- Threaded end of a door closer's adjustable forearm. A rod screws through it to set the length, and a locknut jams against it.
- Datum: the end of the forearm tube, 13 mm outside and 9 mm inside, in mild steel. The nose is butt welded to it.
- Rod: M8×1.25, on the tube's axis. It runs on into the tube, and at the longest setting at least 12 mm of its thread must stay engaged.
- Locknut: thin M8, 13 mm across flats, seating 20 mm from the tube's end.
- Load: 800 N along the rod in both directions, plus the locknut's jam.
- Visible, and painted together with the tube.
- Yearly need: 100,000.

This is in effect a long round nut, so it is made like one: cold formed from both ends in C10C, pierced, then tapped through. The low-carbon steel also welds readily to the tube.

The joint end copies the tube, 13 mm outside and 9 mm inside, so the weld joins equal 2 mm walls. Over 5 mm the outside narrows in a cone to 11.5 mm, while the inside stays at 9 mm, clear of the rod.

The remaining 15 mm carries the M8 thread, 3 mm more than the engagement asked for. The wall outside the thread is 1.75 mm. The thinnest ring lies just before the thread, where the cone has come down to 11.5 mm over the 9 mm bore and leaves 1.25 mm of wall. Its section is π/4 × (11.5² − 9²) = 40 mm², so 800 N puts 20 MPa on it. The flat end face, 20 mm from the joint, takes the locknut.

The part in FreeCAD (millimetres):

```python
"""Tube nose."""

import FreeCAD as App
import Part
from FreeCAD import Vector

TUBE_D = 13
TUBE_WALL = 2
TUBE_NOSE_D = 11.5
TUBE_NOSE_L = 15
TUBE_CONE = 5
TUBE_BORE = TUBE_D - 2 * TUBE_WALL
ROD_D = 8

# Cold formed, butt welded to the tube on a mandrel and dressed flush, instead of swaged from it
end = TUBE_CONE + TUBE_NOSE_L

cone = Part.makeCone(TUBE_D / 2, TUBE_NOSE_D / 2, TUBE_CONE)
nose = Part.makeCylinder(TUBE_NOSE_D / 2, TUBE_NOSE_L, Vector(0, 0, TUBE_CONE))
tube_bore = Part.makeCylinder(TUBE_BORE / 2, TUBE_CONE)
rod_bore = Part.makeCylinder(ROD_D / 2, end)

result = cone.fuse(nose).cut(rod_bore).cut(tube_bore)
Part.show(result)
```
